The right side of a control cabinet needs a cover that one fitter can lift off alone, so 20 kg is the limit. y is from the column's axis, z from the floor, and the cover's outer face is at x 190.

It closes the side from the cabinet's front corner (y −340) back to fixed sheet edges at y 835 and z 1,115. A 45° slope cuts the upper rear corner; its fixed edge runs parallel to the cabinet's slope, 55 mm inside it (that slope goes from y 610, z 1,170 to y 890, z 890). The deck is at z 150. Behind lies a frame with M5 threads at (y, z): (−275, 200), (−275, 640), (−275, 1,094), (160, 1,094), (570, 1,094), (814, 850), (814, 200), (270, 200). The frame also has two 13.6 mm holes, at y −150 and 480, z 1,093.8, for pins on which the unscrewed door hangs. An earth wire for the door ends at y 520, z 870.

An exit filter sits at y 375, z 980: body 124 mm square, four M4 screws from inside at ±69 mm. The cabinet holds 230 V gear and is to be IP54. Dusty hall; 500 a year.

Weight picks the sheet. The door covers about 1.1 m², so 2 mm steel weighs 1.1 × 2 × 7.85 = 17 kg. 3 mm would weigh 26 and break the one-fitter rule. It is DC01, laser-cut and bent.

The outline keeps 2 mm to the fixed edges and to the deck, enough for paint and for lifting it away. At the front the sheet turns the corner with a 22 mm return. That closes the cabinet's edge and stiffens the long free side.

Seventeen screws hold the rim to the frame, through 6 mm holes. That is 0.5 mm more than usual for M5, since the threads are spread over more than a metre of welded frame. The filter's opening is 125 mm square with four 4.5 mm holes round it.

Three bought pieces are welded on inside before coating, and are not in the model. Two pins at y −150 and 480, z 1,092, with 10 mm necks 6 mm long and 13 mm heads, carry the door once its screws are out; raised by 1.8 mm, it comes off. An M6 earthing stud at y 520, z 870, masked against paint, takes the earth wire, which is undone last and refitted first.

A door that only overlaps its frame keeps out most dust but is no sealed closure, and would miss IP54. So a soft foam gasket, 10 mm wide and 2 mm thick, is glued on inside after coating. It runs all round, its middle 13 mm outside the line of the screws, which also clears the pins' holes. Steel rings of 6 × 12 × 1 mm, glued on round the screw holes, stop the squeeze at half the foam's thickness. The screw holes lie inside the gasket, so each screw, M5 × 10, has a 14 mm washer faced with EPDM under its head. The pins' necks span the free gasket's 2 mm and the frame's 3, with 1 mm to spare.

The eight threads in the frame stand up to 650 mm apart, too far for a gasket. The foam is to push back with no more than 0.02 N/mm² at half its thickness, or 0.2 N on each mm of its length. Between two screws L apart, a 50 mm strip of the sheet then bows by 0.2 × L⁴ / (384 × 210,000 × 33). Over 650 mm that is 13 mm, far more than the 1 mm of squeeze; over 275 mm it is 0.4, which leaves 0.6 mm of squeeze. So nine more screws stand between the eight, and none is more than 275 mm from the next.

The frame's designer is asked for nine more M5 threads to match, at (y, z): (−275, 420), (−275, 865), (−60, 1,094), (365, 1,094), (692, 972), (814, 630), (814, 415), (540, 200), (0, 200). The rings hold the door 1 mm off the frame, so the frame's face must also go 1 mm further in, to x 187, to keep the door's outer face at x 190. The fixed sheets on that frame then need a 1 mm packing strip behind them, without gaps, and the front panel must end 1 mm shorter on this side. The finished cabinet's dust and splash test has to confirm IP54.

The model, in build123d:

```python
"""Right door."""

import math
from build123d import *

CLEAR = {3: 3.4, 4: 4.5, 5: 5.5, 6: 6.6, 8: 9, 10: 11, 12: 13.5}
DOWN = (Align.CENTER, Align.CENTER, Align.MAX)
SIDES = (-1, 1)
DECK_Z = 150
CAB_X, CAB_FRONT, CAB_REAR, CAB_TOP, CONSOLE = 190, -340, 890, 1170, 280
PANEL_T = 2
BORDER = 55
DOOR_GAP = 2
DOOR_EDGE = 22
DOOR_SCREWS = [(-275, 200), (-275, 640), (-275, 1094), (160, 1094), (570, 1094), (814, 850), (814, 200), (270, 200)]
DOOR_SCREWS += [(-275, 420), (-275, 865), (-60, 1094), (365, 1094), (692, 972), (814, 630), (814, 415), (540, 200), (0, 200)]  # the foam gasket outside them needs a screw every 275 mm
VENT = 150
VENT_HOLE = 125
VENT_Y = 375
VENT_Z = 980


def facing(way, *points):
    """Places at these points, with their +z along "+x", "-y" and so on."""
    turn = {"+x": (0, 90, 0), "-x": (0, -90, 0), "+y": (-90, 0, 0), "-y": (90, 0, 0), "+z": (0, 0, 0), "-z": (180, 0, 0)}[way]
    return [Pos(*point) * Rot(*turn) for point in points]


def within(frame, spots):
    return [frame * spot for spot in spots]


def outline(points, plane=Plane.XZ):
    """A closed sketch through the points; a third number chamfers that corner."""
    corners = []
    for k, (u, v, *cut) in enumerate(points):
        here = Vector(u, v)
        beside = [Vector(*points[(k + step) % len(points)][:2]) for step in SIDES]
        corners += [here + (other - here).normalized() * cut[0] for other in beside] if cut else [here]
    with BuildSketch(plane) as sketch:
        with BuildLine():
            Polyline(*corners, close=True)
        make_face()
    return sketch.sketch


def folded(points, t, radius, plane):
    """The section of a folded sheet, t thick on the left of its outer face's corners."""
    line = [Vector(*point) for point in points]
    lefts = [Vector(-(b - a).Y, (b - a).X).normalized() * t for a, b in zip(line, line[1:])]
    inner = [line[0] + lefts[0], *(p + a + b for p, a, b in zip(line[1:], lefts, lefts[1:])), line[-1] + lefts[-1]]
    with BuildSketch(plane) as sketch:
        with BuildLine():
            FilletPolyline(*line, radius=radius + t)
            FilletPolyline(*inner, radius=radius)
            Line(line[0], inner[0])
            Line(line[-1], inner[-1])
        make_face()
    return sketch.sketch


def drilled(spots, d, depth):
    with Locations(*spots):
        Cylinder(d / 2, depth, align=DOWN, mode=Mode.SUBTRACT)


MITRE = math.tan(math.radians(22.5))


def vent_screws(z):
    return facing("-z", *[(a * (VENT / 2 - 6), b * (VENT / 2 - 6), z) for a in SIDES for b in SIDES])


def vent(side):
    return facing("+x" if side > 0 else "-x", (side * CAB_X, VENT_Y, VENT_Z))[0]


def door_screws(side, x=CAB_X):
    return facing("+x" if side > 0 else "-x", *[(side * x, y, z) for y, z in DOOR_SCREWS])


def side_outline(inset, front, bottom):
    """The cabinet from the side, set in from roof, console and rear."""
    return [(front, bottom), (CAB_REAR - inset, bottom), (CAB_REAR - inset, CAB_TOP - CONSOLE - inset * MITRE), (CAB_REAR - CONSOLE - inset * MITRE, CAB_TOP - inset), (front, CAB_TOP - inset)]


bottom = DECK_Z + DOOR_GAP
with BuildPart() as door:
    extrude(folded([(CAB_X - DOOR_EDGE, CAB_FRONT), (CAB_X, CAB_FRONT), (CAB_X, CAB_REAR)], PANEL_T, PANEL_T, Plane.XY), CAB_TOP, dir=(0, 0, 1))
    extrude(outline(side_outline(BORDER + DOOR_GAP, CAB_FRONT, bottom), Plane.YZ), CAB_X, both=True, mode=Mode.INTERSECT)
    with Locations(vent(1)):
        Box(VENT_HOLE, VENT_HOLE, PANEL_T, align=DOWN, mode=Mode.SUBTRACT)
    drilled(within(vent(1), vent_screws(-PANEL_T)), CLEAR[4], PANEL_T)
    drilled(door_screws(1), CLEAR[5] + 0.5, PANEL_T)

result = door.part
```
